Each foot of a 420 kg machine has a toe that sticks out in front of the leg and carries a levelling screw. Two stiffeners per foot, 480 a year, are to lead the toe's load into the leg.

- The leg is a 100 mm square tube with a 3 mm wall. The toe is a plate 10 mm thick and 100 mm wide, reaching 60 mm from the leg's face.
- The M16 levelling screw is on the middle line, 30 mm from that face, and is turned from above with a key.
- When the machine is set down, one screw may take all of it, 4.1 kN.
- The load should enter the leg near its side walls, not the middle of its thin front wall.
- Everything is welded, then painted.

The screw's moment at the leg's face is 4100 N x 30 mm = 123 N m. Two triangles, 50 mm high, turn it into a push of about 1.2 kN each at their tops. They are welded 40 mm either side of the middle, close to the leg's side walls. That leaves the space round the screw open for the key.

Each is 6 mm S235 plate cut by laser, with no bends. The foot is 55 mm long on the 60 mm toe, so 5 mm is left for the weld to run round the end. Both tips are cut off blunt, 6 mm wide, because a sharp point would burn away under the arc.

CAD program (build123d, mm):

```python
"""Gusset."""

import math
from build123d import *

GUSSET = (55, 50, 6)


def outline(points):
    """A face through corner points; a third number rounds that corner."""
    spots, runs = [Vector(*p[:2]) for p in points], []
    for k, p in enumerate(spots):
        r = points[k][2] if len(points[k]) > 2 else 0
        a, b = (spots[k - 1] - p).normalized(), (spots[(k + 1) % len(spots)] - p).normalized()
        half = math.radians(a.get_angle(b)) / 2
        runs.append((p + a * (r / math.tan(half)), p + (a + b).normalized() * (r / math.sin(half) - r), p + b * (r / math.tan(half))) if r else (p,))
    edges = []
    for run, following in zip(runs, runs[1:] + runs[:1]):
        if len(run) == 3:
            edges.append(Edge.make_three_point_arc(*run))
        if (following[0] - run[-1]).length > 1e-6:
            edges.append(Edge.make_line(run[-1], following[0]))
    return Face(Wire(edges))


def prism(face, plane, start, end, mode=Mode.ADD):
    """Extrudes a sketch, laid on the plane, from start to end along the plane's normal."""
    extrude(plane.offset(start) * face, end - start, dir=plane.z_dir, mode=mode)


ALONG_X = Plane.YZ

long, high, t = GUSSET
with BuildPart() as p:
    prism(outline([(0, 0), (0, high), (-6, high), (-long, 6), (-long, 0)]), ALONG_X, -t / 2, t / 2)

result = p.part
```
